The spray pipes on our cart hang from a carriage that growers slide up and down a mast and clamp by hand. This part wraps the mast and takes the clamping force.

Datum: the mast's rear face, on its centreline, at the carriage's mid-height.
- The mast is 50 mm square.
- A plate lies on the rear face, with M5 threads at ±41 across and ±21 up. Pipe clamps beside it begin at ±49.
- In front, a 4 mm pressure pad lies on the mast. It is 48.4 mm wide. Its ears are 56 mm wide and leave 60.8 mm of height between them.
- An M8 hand knob pushes on the pad, 10 mm above the middle. Its nut, a DIN 929 weld nut with a 10.5 mm collar, will be welded to your part.

The carriage weighs about 3 kg, and bumps triple that. Pesticide mist wets it daily. 50 a year.

The clamp grips by friction on two faces, the pad in front and the plate behind. 90 N of load at a friction of 0.15 needs about 300 N from the knob, an easy turn by hand. A hard twist of 3 N m gives far more, about 3 / (0.2 x 0.008) = 1900 N. The front, held by the side walls, then bends with about 0.17 x 1900 N x 54 mm = 17 N m. The knob's hole, 10.6 mm to take the nut's collar, lies right there and leaves (60 - 10.6) x 3² / 6 = 74 mm³. That makes 230 MPa, over the 210 MPa at which 304 yields, so a hard twist makes the surface beside the hole yield a little. The sheet bends right through only at 1.5 x 74 mm³ x 210 MPa = 23 N m, even without help from the nut welded over the hole. So sheet is strong enough, and I fold a hat section from 3 mm stainless 304. Paint would soon rub off where it slides, and the mist would rust plain steel.

Inside it is 51 mm wide, 0.5 mm free on each side of the mast. It is 56 mm deep, for mast, pad and 2 mm of slack. With only 0.8 mm of slack the pad's front edges would meet the 3 mm inside bends after 0.27 mm, and a mast tube may be 0.5 mm over size, which would jam the carriage even with the knob backed off. At 56 mm the pad has about 1 mm free on such a tube. The height is 60 mm, which fits between the pad's ears and keeps the pad captive.

The flanges end at ±48, 1 mm short of the pipe clamps, and have four 5.5 mm holes for the plate's threads. The knob's hole is 10.6 mm. A 9 mm hole would let the knob's M8 through, but not the weld nut's 10.5 mm collar, so the nut would stand off the sheet.

CAD program (FreeCAD, mm):

```python
"""Carriage saddle. Wraps the mast's front and sides; z = 0 is the mast's rear face, z runs forward and y up. The heights in CARRIAGE_BOLTS and KNOB_Z lie along y."""

import math

import FreeCAD as App
import Part
from FreeCAD import Vector

MAST = 50
CARRIAGE_H = 60
SADDLE_T = 3
PRESSURE_PAD_T = 4
SADDLE_DEPTH = MAST + PRESSURE_PAD_T + 2  # keeps the pad's edges off the bends on a mast 0.5 over size
CARRIAGE_BOLTS = [(x, z) for x in (-41, 41) for z in (-21, 21)]
KNOB_Z = 10


def holes(d, points, z0, z1):
    return [Part.makeCylinder(d / 2, z1 - z0, Vector(x, y, z0)) for x, y in points]


def outline(corners, y):
    """A face across y from corners (x, z) or (x, z, radius); rounded corners are square."""
    points = [Vector(c[0], y, c[1]) for c in corners]
    edges = []
    first = last = None
    for k, (p, c) in enumerate(zip(points, corners)):
        r = c[2] if len(c) > 2 else 0
        back = (points[k - 1] - p).normalize()
        ahead = (points[(k + 1) % len(points)] - p).normalize()
        start, end = p + back * r, p + ahead * r
        if last is None:
            first = start
        else:
            edges.append(Part.LineSegment(last, start).toShape())
        if r:
            middle = p + (back + ahead) * (r * (1 - math.sqrt(0.5)))
            edges.append(Part.Arc(start, middle, end).toShape())
        last = end
    edges.append(Part.LineSegment(last, first).toShape())
    return Part.Face(Part.Wire(edges))


def prism(corners, start, end):
    return outline(corners, start).extrude(Vector(0, end - start, 0))


def folded(line, t, r=None):
    """Corners of a sheet's section: the metal lies to the left of the line, and square bends have the inside radius r."""
    r = r or t
    ways = [(Vector(*b) - Vector(*a)).normalize() for a, b in zip(line, line[1:])]
    near, far = [], []
    for k, (x, y) in enumerate(line):
        beside = ways[max(k - 1, 0):k + 1]
        radii = [(), ()] if len(beside) == 1 else [(r + t,), (r,)][::1 if beside[0].cross(beside[1]).z > 0 else -1]
        near.append((x, y, *radii[0]))
        far.append((x - t * sum(w.y for w in beside), y + t * sum(w.x for w in beside), *radii[1]))
    return near + far[::-1]


half, deep = MAST / 2 + 0.5, SADDLE_DEPTH
saddle = prism(folded([(-48, 0), (-half, 0), (-half, deep), (half, deep), (half, 0), (48, 0)], SADDLE_T), -CARRIAGE_H / 2, CARRIAGE_H / 2)
saddle = saddle.cut(holes(5.5, CARRIAGE_BOLTS, 0, SADDLE_T))
saddle = saddle.cut(holes(10.6, [(0, KNOB_Z)], deep, deep + SADDLE_T))  # takes the weld nut's 10.5 collar

result = saddle
Part.show(result)
```
